- Job: cover the top and both sides of a benchtop oven's cabinet, and steady its front frame. It lifts off upwards for service. 300 a year.
- Datum: x from the middle, y back from the front, z up from the base's underside. Cabinet outline: 600 wide, 485 high, 555 deep.
- Front panels 2.5 mm thick and a rear panel 1.2 mm thick lie inside that depth.
- Their 3.5 mm tapping screws sit at z = 476, x = ±89 and ±267 (in front also 195), and at x = ±291, z = 62.5, 242.5 and 422.5.
- Base: 597 wide, with a front and a rear upstand 562 wide. Insulation reaches x = -298 and z = 483.5.
- An inner wall's front flange ends 19 mm below the cabinet's top.
- An M5 earth stud is needed at x = 300, y = 520, z = 36.
- Indoor air, sheet at about 55 °C. The open door's handle may be pushed with 150 N.

The base leaves 1.5 mm a side, so 1.2 mm DC01 steel fits with 0.3 mm of play. One sheet, laser cut and folded, makes top and sides without a seam or a side screw, and the open bottom lets it lift off.

Front and rear edges turn in as 18 mm flanges. They give the tapping screws a face to bite, stiffen the thin sheet, and stay above the inner wall's flange. The flanges are mitred at the top corners with a small gap, so they fold without meeting. In front the flange lies 2.5 mm back and behind 1.2 mm in, which brings the panels' faces to the cabinet's depth.

There are 11 pilot holes of 2.7 mm in front and 10 behind. A 5 mm hole takes the earth stud. Bends have an inside radius of one thickness. Powder coat protects the steel; screw holes and earth point are masked.

The part in OpenSCAD (millimetres):

```openscad
// Hood. Top and sides in one, with mitred flanges that take the front and rear screws.
// The origin is in the middle of the cabinet's front, at half its height (z = 242.5 in the brief); the back faces -y.
// MID and EARTH_Z count from the ground, 20 mm below the base's underside.

$fn = 96;

W = 600;
D = 555;
H = 485;
FOOT_H = 20;
SKIN = 1.2;
PANEL = 2.5;
LIP = 18;
EDGE = 9;
PILOT = 2.7;
SCREW_PITCH_X = 178;
SCREW_PITCH_Z = 180;
MID = FOOT_H + H / 2;
EARTH_Z = 56;
EARTH_D = 5;
HOOD_EARTH = -520;
SIDES = [-1, 1];
eps = 0.01;

REAR_SCREWS = concat(
    [for (j = SIDES, i = [-1.5, -0.5, 0.5, 1.5]) [i * SCREW_PITCH_X, j * (H / 2 - EDGE)]],
    [for (i = SIDES, j = [-1, 0, 1]) [i * (W / 2 - EDGE), j * SCREW_PITCH_Z]]
);
FRONT_SCREWS = concat(REAR_SCREWS, [for (j = SIDES) [195, j * (H / 2 - EDGE)]]);

// The screws of the bottom row go into the base's upstands
function above_sill(points) = [for (p = points) if (p[1] > EDGE - H / 2) p];

module holes(points, d, reach = 5) {
    for (p = points)
        translate([p[0], p[1], 0])
            cylinder(d = d, h = 2 * reach, center = true);
}

// Rectangle with its two upper corners rounded
module arch(left, right, floor, rim, r) {
    hull() {
        for (x = [left + r, right - r])
            translate([x, floor - r])
                circle(r);
        translate([left, rim])
            square([right - left, floor - r - rim]);
    }
}

// Section of a sheet folded square along a mid-line, with an inside radius of one thickness
module trough(left, right, floor, rim, t = SKIN) {
    difference() {
        arch(left - t / 2, right + t / 2, floor + t / 2, rim, 2 * t);
        arch(left + t / 2, right - t / 2, floor - t / 2, rim - eps, t);
    }
}

side = (W - SKIN) / 2;
top = (H - SKIN) / 2;
front = -PANEL - SKIN / 2;
rear = 1.5 * SKIN - D;
gap = 1;
inset = 2 * SKIN + gap;

difference() {
    union() {
        // Top and sides
        translate([0, (front + rear) / 2, 0])
            rotate([90, 0, 0])
                linear_extrude(front - rear - 3 * SKIN, center = true)
                    trough(-side, side, top, -H / 2);

        // Top flanges
        rotate([90, 0, 90])
            linear_extrude(W - 2 * inset, center = true)
                trough(rear, front, top, H / 2 - LIP);

        // Side flanges
        for (s = SIDES)
            mirror([1 - s, 0, 0])
                translate([0, 0, -H / 2])
                    rotate(-90)
                        linear_extrude(H - inset)
                            trough(-front, -rear, side, W / 2 - LIP);
    }

    // Mitres between the flanges
    rotate([90, 0, 0])
        linear_extrude(D)
            for (s = SIDES)
                translate([s * (W / 2 - inset + gap / 2), H / 2 - inset + gap / 2])
                    rotate(-90 - s * 45)
                        translate([0, -gap * sqrt(2) / 2])
                            square([2 * LIP, gap * sqrt(2)]);

    rotate([90, 0, 0])
        holes(above_sill(FRONT_SCREWS), PILOT);
    translate([0, -D, 0])
        rotate([90, 0, 0])
            holes(above_sill(REAR_SCREWS), PILOT);
    translate([W / 2, 0, 0])
        rotate([90, 0, 90])
            holes([[HOOD_EARTH, EARTH_Z - MID]], EARTH_D);
}
```
